Design the hinged front cover over the main breaker of a wall-hung panelboard. Anyone must be able to open it without a tool, and it should stay where it is left.

Millimetres; x from the middle, y from the hinge pins, z from the mounting pan.
- The trims leave an opening of x ±278, up to y 265.
- Two friction hinges of 1.5 N m each sit at x ±225. They are 76 long, with leaves facing forward at z 174.5, to be spot welded to the cover, and pins at z 171.5.
- Two stand-offs end at z 174.5, with M5 threads at x ±263, y 254.
- The breaker's handle reaches z 172.
- A steel barrier stands at y 3 to 4.5, up to z 170.5, across the full width.
- An inner plate has side flanges at x ±283, up to z 172.
- It swings down about 188 degrees.
- An M6 earth connection is needed at x 174, y 18.
- 2,000 a year.

With the handle ending at z 172 and the stand-offs at 174.5, a flat cover clears everything, so it needs no dish. I make it of 1.5 mm steel, laser cut, folded, spot welded to the hinges' leaves and then powder coated. At 552 x 264 mm it leaves 2 mm to the trims at the sides and top.

Weight decides whether it stays put. About 226,000 mm³ of steel weighs 1.8 kg, and 17.4 N at 131 mm from the pins makes 2.3 N m. The two hinges hold 3 N m.

Side flanges reaching 10 mm behind the sheet stiffen the free edges at the sides. They stop 14 mm above the lower edge, because further down they would run into the barrier, which stands higher than their rear edges.

Two 7 mm holes over the stand-offs take captive screws with knurled heads, so fingers can undo them and they can't be lost. A 6.6 mm hole takes the earth screw.

The model, in CadQuery:

```python
"""Mains cover.

Here y counts from its lower edge, 1 below the hinge pins, and z from the sheet's rear face, 174.5 from the pan.
Heights (_Z, and the second figure of BOND_AT) count from the cabinet's underside.
"""

import cadquery as cq

THIN = 1.5
THIN_BEND = 2 * THIN
CLEAR_M6 = 6.6
COVER_W, COVER_LOW_Z, COVER_TOP_Z = 552, 1207, 1471
COVER_FLANGE, COVER_HEEL = 10, 14  # its side flanges stop short of the barrier
FRONT_SCREW_X = 263
COVER_SCREW_Z = 1462
BOND_AT = (174, 1226)
CAPTIVE_HOLE = 7


def block(width, y0, y1, z0, z1):
    """A block centred across the cover, between its other faces."""
    return (
        cq.Workplane("XY", origin=(0, y0, z0))
        .box(width, y1 - y0, z1 - z0, centered=(True, False, False))
    )


height = COVER_TOP_Z - COVER_LOW_Z

outer = block(COVER_W, COVER_HEEL, height, -COVER_FLANGE, THIN).edges("|Y and >Z").fillet(THIN_BEND)
inner = block(COVER_W - 2 * THIN, COVER_HEEL, height, -COVER_FLANGE, 0).edges("|Y and >Z").fillet(THIN)

cover = (
    outer.cut(inner)
    .union(block(COVER_W - 2 * (THIN_BEND + 1), 0, height, 0, THIN))
    .union(block(COVER_W, 0, COVER_HEEL - THIN, 0, THIN))
)

screw_y = COVER_SCREW_Z - COVER_LOW_Z
cover = (
    cover.faces(">Z").workplane(origin=(0, 0, 0))
    .pushPoints([(-FRONT_SCREW_X, screw_y), (FRONT_SCREW_X, screw_y)])
    .hole(CAPTIVE_HOLE)
    .faces(">Z").workplane(origin=(0, 0, 0))
    .pushPoints([(BOND_AT[0], BOND_AT[1] - COVER_LOW_Z)])
    .hole(CLEAR_M6)
)

result = cover
```
